Copper wire is wound tightly over both ends of a motor's armature, a stack of steel sheets 50 mm in diameter, and the sheets' sharp edges must not cut its enamel; one insulating piece on each end prevents this, so 4,000 are needed a year. The stack sits on a 16 mm sleeve and has twelve slots, each widening from 4.4 mm at a radius of 14 mm to 9.5 mm at 23.7 mm, with corners of 1.2 mm radius and a mouth of 2.2 mm through which the wire enters; paper liners in the slots stand out of the stack by 2 mm at each end. The wound heads are 45.5 mm across, everything is set in varnish, and the armature turns at 16,700 rpm.

The wire bends over the teeth between the slots, so each tooth needs a cover and each slot has to stay open. That makes a flat star with twelve rays, about 3 mm wide like the teeth. I cut it from vulcanised fibre sheet, which insulates, is tough enough for the wire's pull and soaks up the varnish that fixes it.

It is 2 mm thick, level with the ends of the paper liners. Up to the star's rim the liners are thus backed right to their edge, and the wire turns over fibre instead of steel or loose paper.

The outside is 44 mm. That keeps the rays within the wound heads of 45.5 mm, and since the slots reach out to 47.4 mm, each one is open over its full width at the star's rim: nothing stands in the wire's way.

Inside the slots a ring 6 mm wide holds the rays together. Its 16.1 mm hole centres it on the sleeve.

CAD program (CadQuery, mm):

```python
"""End star."""

import cadquery as cq

SLOTS = 12
STAR_D = 44
SLOT_FOOT, SLOT_TOP, SLOT_R = (14, 2.2), (23.7, 4.75), 1.2  # foot and top: radius, half width
END_PLATE_T = 2
SHAFT_SLEEVE_D = 16
CORE_BORE = SHAFT_SLEEVE_D + 0.1


def armature_slot():
    """The armature's slot on +x."""
    (foot, narrow), (top, wide) = SLOT_FOOT, SLOT_TOP
    return (
        cq.Workplane("XY")
        .polyline([(top, wide), (foot, narrow), (foot, -narrow), (top, -wide)])
        .close()
        .extrude(END_PLATE_T)
        .edges("|Z and <X")
        .fillet(SLOT_R)
    )


star = cq.Workplane("XY").circle(STAR_D / 2).circle(CORE_BORE / 2).extrude(END_PLATE_T)

slot = armature_slot()
for i in range(SLOTS):
    star = star.cut(slot.rotate((0, 0, 0), (0, 0, 1), i * 360 / SLOTS))

result = star
```
